- Turned by a knob, it drives a nut down onto the main spring of an air regulator. It rotates but does not rise.
- Datum: underside of a thrust washer, 10 × 16 × 1 mm, that lies beneath the housing's roof. The roof is 3.5 thick with a 10.2 hole.
- Nut: M8 × 1.25 left hand, 10 long, kept from turning. It travels 8.5 mm, and its lower face ends 20 below the datum against a washer held by an M4 × 6 screw in this part's lower end.
- Knob: hexagonal socket 8.7 across flats, 4.1 long, sliding between 4.5 and 11.6 above the datum.
- A cap with an M5 stud, 6 long, seats 11.6 above the datum.
- Thrust 525 N upward; torque up to 1 Nm; greased once for life.
- Yearly need: 50,000.

The spring's thrust has to pass into the roof while the screw turns, so the part is a shaft with a collar. Free-cutting brass suits bar turning at this number and runs well in a greased thread.

The collar is 14 mm across and 1.5 mm thick. That thickness is what remains of the 20 mm once the nut's length and travel are taken off, and its underside stops the nut at the top. Above it a 9.9 mm journal turns in the 10.2 mm hole. From 4.2 mm up, the journal is milled to a hexagon of 8.5 mm, whose corners just stay within the round.

Below the collar runs the left-hand M8 thread, with a 6.2 mm relief so that it can be cut close to the shoulder. At that neck, 525 N over 30 mm² is 17 MPa. The ends are tapped M5, 7.5 mm deep, and M4, 7 mm deep, both longer than their screws need.

The model, in FreeCAD:

```python
"""Adjusting screw."""

import math

import FreeCAD as App
import Part
from FreeCAD import Vector

HEIGHT, PORT_Z = 192, 125
CAP_THREAD = (5, 0.8)
SET_THREAD = (8, 1.25)
M4 = (4, 0.7)
TOP = 26.5
CEILING = 28.4
BONNET_TOP = 31.9
CAP_T = 1.5
DRIVE_AF = 8.5
JOURNAL_D = 9.9
COLLAR_D = 14
COLLAR_T = 1.5
WASHER_T = 1
NUT_L, TURNS, IDLE = 10, 6, 1  # the nut backs off by IDLE, so that the longest spring goes slack
NUT_TRAVEL = TURNS * SET_THREAD[1]


def profile(points):
    """A closed outline."""
    corners = [Vector(0, r, z) for r, z in points]
    return Part.Face(Part.makePolygon(corners + corners[:1]))


def revolve(face):
    return face.revolve(Vector(0, 0, 0), Vector(0, 0, 1), 360)


def minor(thread):
    return thread[0] - thread[1]


COLLAR_Z = PORT_Z + TOP + CEILING - WASHER_T
HEX_Z, SCREW_TOP, SCREW_END = WASHER_T + BONNET_TOP - CEILING, HEIGHT - CAP_T - COLLAR_Z, -COLLAR_T - IDLE - NUT_L - NUT_TRAVEL
SCREW_HEAD = [(JOURNAL_D / 2 - 0.6, SCREW_TOP), (JOURNAL_D / 2, SCREW_TOP - 0.6), (JOURNAL_D / 2, 0), (COLLAR_D / 2, 0)]
SCREW_RELIEF = [(SET_THREAD[0] / 2, -COLLAR_T - 2), (3.1, -COLLAR_T - 2), (3.1, -COLLAR_T)]
SCREW_SHANK = [(3.3, SCREW_END), (SET_THREAD[0] / 2, SCREW_END + 0.7), *SCREW_RELIEF, (COLLAR_D / 2, -COLLAR_T)]
CAP_HOLE, STOP_HOLE = 7.5, 7


def drilled(d, top, depth, way=-1):
    """The section of a hole that ends in the drill's point."""
    return profile([(0, top), (d / 2, top), (d / 2, top + way * depth), (0, top + way * (depth + 0.3 * d))])


# Left-hand thread, so that clockwise raises the pressure
screw = revolve(profile([(0, SCREW_TOP), *SCREW_HEAD, *SCREW_SHANK[::-1], (0, SCREW_END)]))

hex_r = DRIVE_AF / 2 / math.cos(math.radians(30))
corners = [
    Vector(hex_r * math.cos(math.radians(60 * i)), hex_r * math.sin(math.radians(60 * i)), HEX_Z - 0.3)
    for i in range(6)
]
drive = Part.Face(Part.makePolygon(corners + corners[:1])).extrude(Vector(0, 0, SCREW_TOP))
around = Part.makeCylinder(COLLAR_D / 2, SCREW_TOP, Vector(0, 0, HEX_Z - 0.3))
screw = screw.cut(around.cut(drive))

for size, end, depth, way in ((CAP_THREAD, SCREW_TOP, CAP_HOLE, -1), (M4, SCREW_END, STOP_HOLE, 1)):
    screw = screw.cut(Part.makeCylinder(size[0] / 2, depth, Vector(0, 0, end), Vector(0, 0, way)))
    screw = screw.cut(revolve(drilled(minor(size), end, depth + 1.5, way)))

result = screw
Part.show(result)
```
